Design the catch that holds the free edge of a busway breaker plug's cover: it snaps in when the cover is pushed shut, a finger lifts it, and it takes a padlock with a 7 mm shackle. From the axis of the handle's hub, the outer face of the 1.5 mm cover is 70 mm in front, with a slot 6 mm wide that runs from 1.5 to 26.5 mm above the axis and is centred 5.5 mm inside the end wall's outer face; the hub's boss is 27.8 mm across, and a tension spring 62.5 mm long, 53 mm below the axis and 18 mm inside the wall's outer face, is anchored 57.5 mm behind. From that same face, the 2 mm wall and an interlock plate fill the first 4.7 mm and a crank turns from 24.5 mm inward; the cover may be pulled with 150 N, use is indoors, and 2,000 a year are wanted.

A flat hook through the slot does the work, so the latch is 3 mm S355, laser-cut, with one bent ear, and zinc plated.

Its lip hangs 3 mm below the slot's lower edge, 0.4 mm in front of the cover. The pivot is 40 mm in front of the hub's axis and level with the lip's contact. A pull on the cover therefore runs through the pivot and does not turn the latch open.

Lifting by 7.5° raises the lip by 30.4 x sin 7.5 = 4 mm, which clears the edge, and the 24 mm high nose still passes the slot. The nose slopes by 28° underneath, so the closing cover lifts it.

The nose stands 17 mm out of the cover, enough for a finger and an 8 mm padlock hole with 5 mm of metal round it. The shackle lies across the slot, and the cover cannot pass it.

The ear reaches inward to the spring. Pulled back 53 mm below the pivot, it turns the nose down until the heel meets the boss.

The model, in build123d:

```python
"""Latch. The nose hooks down over the cover and takes a padlock; the heel rests under the boss."""

from math import radians, tan
from build123d import *

END_T = 2
PLATE = 2.5
HEAVY = 3
BEND_R = 1.5
HEAVY_R = 3
PLAY = 0.2
PADLOCK = 8
SPRING_EYE = 3
PIVOT_HOLE = 7.3
HUB_Y = 70
BOSS_D = 28
KNEE_R = 12
NOSE_L, NOSE_LOW, NOSE_TOP = 17, -1.5, 22.5
LATCH_IN = END_T + PLATE + 0.3
LATCH_NECK = 2
LATCH_PIVOT = (-40, 0)
PLATE_SCREW = (10, -53)
EAR_U = -5
EAR_W = -23
SPRING_V = PLATE_SCREW[1]
SPRING_W = -18


def bent(points, thickness, radius=BEND_R, knee=None):
    """The section of a strip that is bent along a centre line; a knee has a wider radius."""
    here = Vector(points[0])
    with BuildLine(mode=Mode.PRIVATE) as centre:
        for corner, after in zip(points[1:], points[2:]):
            inward, outward = (Vector(corner) - here).normalized(), (Vector(after) - corner).normalized()
            setback = ((KNEE_R if corner == knee else radius) + thickness / 2) * tan(radians(inward.get_angle(outward) / 2))
            straight = Line(here, -inward * setback + corner)
            here = TangentArc(straight @ 1, outward * setback + corner, tangent=inward) @ 1
        Line(here, points[-1])
    left, right = (centre.wire().offset_2d(thickness / 2, side=side, closed=False) for side in (Side.LEFT, Side.RIGHT))
    ends = [Edge.make_line(left @ k, right.vertices().sort_by_distance(left @ k)[0]) for k in (0, 1)]
    return Face(Wire([*left.edges(), *right.edges(), *ends]))


face, middle, heel = -HUB_Y - 2 * PLAY, -LATCH_IN - HEAVY / 2, (PLAY - BOSS_D) / 2
ear, foot = EAR_U - HEAVY / 2, EAR_U - 9
nose = [(face, LATCH_NECK), (face, NOSE_LOW), (face - 3, NOSE_LOW), (face - NOSE_L, 6), (face - NOSE_L, NOSE_TOP - 3), (face, NOSE_TOP)]
with BuildPart() as latch:
    with BuildSketch(Plane.XY.offset(middle)) as outline:
        Polygon(*nose, (-56, NOSE_TOP), (-30, 6), (-22, heel), (4, heel), (4, heel - 8),
                (foot, -36), (foot, SPRING_V - 7), (-26, SPRING_V - 7), (-58, LATCH_NECK), align=None)
        fillet(outline.vertices().group_by(Axis.X)[0], 8)
        with Locations((face - 7.5, 11.5)):
            Circle(PADLOCK / 2, mode=Mode.SUBTRACT)
        with Locations(LATCH_PIVOT):
            Circle(PIVOT_HOLE / 2, mode=Mode.SUBTRACT)
    extrude(amount=HEAVY / 2, both=True)
    with BuildSketch(Plane.XZ.offset(-SPRING_V)):
        add(bent([(foot, middle), (ear, middle), (ear, EAR_W)], HEAVY, HEAVY_R))
    extrude(amount=7, both=True)
    with BuildSketch(Plane.YZ.offset(EAR_U)), Locations((SPRING_V, SPRING_W)):
        Circle(SPRING_EYE / 2)
    extrude(amount=-HEAVY, mode=Mode.SUBTRACT)

result = latch.part
```
